Where balls of 6.35 mm make their half turns at the end of a linear guide carriage, this piece forms the inside of two neighbouring turns, each of 6 mm radius to the ball's centre. It is shut between the carriage body's flat end face and a cap, whose two half-round seats have a radius of 4.55 mm and a length of 8.5 mm, centred 7.75 mm either side of the piece's middle with their axes tilted 30 degrees opposite ways, joined by a recess 4.5 mm wide and 2.45 mm deep. Grease arrives along the body's face at either one of its ends and must reach a chamber behind its middle, while greased balls roll past at up to 1 m/s; 240,000 are needed a year.

Balls slide and roll on this piece without load, so I mould it in acetal, which is slippery and wears well. Its back is flat against the body, and there the mould parts.

Two half spools of 4.5 mm radius fill the cap's seats with 0.05 mm of play. A groove of 3.4 mm radius runs round each, a little wider than the ball, and leaves a neck 2.6 mm deep. A web 2.4 mm thick joins the spools, so both turns are placed by one part.

The grease way is a channel in the back, 2 mm wide and 1.2 mm deep, which still leaves 1.4 mm over its middle at the necks. It passes the grooves at a slant, though, and there one of its corners comes within 0.54 mm of the balls' track. That thin strip is some 3 mm long and carries no load, so I accept it. The channel opens at both ends, so the same guide serves either way up. A 1.5 mm hole through the middle of the web feeds the chamber at equal distance from the two turns.

The part in build123d (millimetres):

```python
"""Return guide. The inside of both turns on one side, as it lies in the right leg of a cap.

x = 0 is the middle of the carriage's rail and z = 0 the rail's foot, so the piece's middle is at x = 21.7, z = 24.25.
Its back lies on y = 0, and it stands out toward -y.
"""

from math import cos, radians, sin
from build123d import *

ROW_X, ROW_MID_Z, ROW_SPAN = 16.5, 24.25, 9.5
TURN_R, TURN_TILT, RETURN_D = 6, 30, 6.8
PLAY = 0.1
DUCT_W = 2
DUCT_DEEP = 1.2
FEED_D = 1.5
GUIDE_R, GUIDE_W, GUIDE_CONE, WEB_W, WEB_T = 4.5, 8.4, 0.08, 4.4, 2.4


def row_point(side, level, distance=0, angle=0):
    """(x, z) at a distance from a loaded row's centre line, away from the rail's head."""
    return (side * (ROW_X + distance * cos(radians(angle))),
            ROW_MID_Z + level * (ROW_SPAN / 2 + distance * sin(radians(angle))))


TURN_X, TURN_Z = row_point(1, 1, TURN_R, TURN_TILT)


def turn_plane(level):
    """The plane of a cap's inner face, with the origin on the axis of a right-hand turn and y along it."""
    return Plane.XZ * Pos(*row_point(1, level, TURN_R, TURN_TILT)) * Rot(Z=level * TURN_TILT)


def half_spool(play=0):
    """Half a roller with slightly coned ends, lying on z = 0 along y."""
    r, w = GUIDE_R + play, GUIDE_W / 2 + play
    with BuildPart() as spool:
        with BuildSketch():
            Polygon((0, -w), (r, GUIDE_CONE - w), (r, w - GUIDE_CONE), (0, w), align=None)
        revolve(axis=Axis.Y, revolution_arc=-180)
    return spool.part


def guide_duct():
    """The grease way along a guide's back, from the cap's duct to the hole midway between the turns."""
    with BuildPart() as duct:
        with BuildSketch(Plane.XZ):
            with Locations((TURN_X, ROW_MID_Z)):
                SlotCenterToCenter(2 * (TURN_Z - ROW_MID_Z), DUCT_W, rotation=90)
            for level in (1, -1):
                with Locations(Pos(*row_point(1, level, TURN_R, TURN_TILT)) * Rot(Z=level * (90 + TURN_TILT))):
                    Rectangle(GUIDE_W / 2 + DUCT_DEEP, DUCT_W - PLAY, align=(Align.MIN, Align.CENTER))
        extrude(amount=DUCT_DEEP)
    return duct.part


with BuildPart() as guide:
    with BuildSketch(Plane.XZ):
        with Locations((TURN_X, ROW_MID_Z)):
            Rectangle(WEB_W, 2 * (TURN_Z - ROW_MID_Z))
    extrude(amount=WEB_T)
    with Locations(turn_plane(1), turn_plane(-1)):
        add(half_spool())
        Torus(TURN_R, RETURN_D / 2, rotation=(90, 0, 0), mode=Mode.SUBTRACT)
    with Locations(Plane.XZ * Pos(TURN_X, ROW_MID_Z)):
        Hole(FEED_D / 2)
    add(guide_duct(), mode=Mode.SUBTRACT)

result = guide.part
```
